A plasma torch's 10 kV cable, earth wires and air hose meet in a chamber open at the top. This part closes it and comes off for service. Yearly need: 500.

Datum: torch axis, y up, z forward from the torch's rear face.

- The body and its rear plate are 38.2 mm wide, with a flat top at y 21.24 mm and 1 mm chamfers.
- The opening is 30 mm wide and runs from z 10 to 110 mm.
- M3 threads lie in both flanks at y -13 mm, z 5 and 125 mm.
- The underside, at y -28 mm, bolts to a customer's bracket that may be wider than the torch. Nothing may lift it off.
- Room: 60 × 60 mm, to z 160 mm.
- A hand may push with 50 N anywhere.
- The part must be earthed through the body. Factory air, -10 to 50 °C, some ozone.

A channel over the top and both flanks closes the chamber and reaches all four threads. It is laser cut and folded from 0.76 mm stainless 304. The steel needs no paint against ozone and handling, so its bare metal is earthed through the screws. Brushing hides scratches.

The channel is 40 mm wide outside, which leaves 0.14 mm at each flank. The body thus backs the sides, and only the top has to span the opening. There, 50 N in the middle gives 50 × 30/4 = 375 N·mm. On a strip 30 mm wide that is 130 MPa, below the steel's yield of about 205 MPa.

The flanks end 0.5 mm above the mounting face, so the bracket seats on the body and not on a sheet edge. The length of 130 mm laps the solid body by 20 mm past the opening and takes in the front screws.

CAD program (build123d, mm):

```python
"""Torch cover."""

from build123d import *

UP = (0, 0, 1)
LEFT = (-1, 0, 0)
CUT = Mode.SUBTRACT
CLEAR = {2: 2.1, 3: 3.4, 4: 4.5, 5: 5.5}
SHEET, BEND_R, SEAM = 1.21, 2, 0.5
TORCH_W = 40
TORCH_ABOVE = 22
TORCH_BELOW = 28
TORCH_COVER_T = 0.76
TORCH_COVER_R = 1
TORCH_COVER_L = 130
TORCH_SCREW_Y = -13
TORCH_SCREW_Z = (5, 125)


def facing(origin, way):
    """A place whose z points along way."""
    return Plane(origin, z_dir=way).location


def drill(d, start, way, depth, mode=CUT):
    """A hole, or a boss, from start along way."""
    with Locations(facing(start, way)):
        Cylinder(d / 2, depth, align=(Align.CENTER, Align.CENTER, Align.MIN), mode=mode)


def folded(plane, *corners, t=SHEET, r=BEND_R):
    """The section of a folded sheet, from the corners of its outer face, taken anticlockwise."""
    outer = [Vector(c) for c in corners]
    normals = [(b - a).normalized().rotate(Axis.Z, 90) for a, b in zip(outer, outer[1:])]
    shifts = [normals[0], *(a + b for a, b in zip(normals, normals[1:])), normals[-1]]
    inner = [p + s * t for p, s in zip(outer, shifts)]
    with BuildSketch() as sketch:
        Polygon(*outer, *inner[::-1], align=None)
        for face, radius in ((inner, r), (outer, r + t)):
            fillet([sketch.vertices().sort_by_distance(corner)[0] for corner in face[1:-1]], radius)
    return plane * sketch.sketch


half, hem = TORCH_W / 2, SEAM - TORCH_BELOW
with BuildPart() as cover:
    extrude(folded(Plane.XY, (half, hem), (half, TORCH_ABOVE), (-half, TORCH_ABOVE), (-half, hem), t=TORCH_COVER_T, r=TORCH_COVER_R),
            TORCH_COVER_L, dir=UP)
    for z in TORCH_SCREW_Z:
        drill(CLEAR[3], (half, TORCH_SCREW_Y, z), LEFT, TORCH_W)

result = cover.part
```
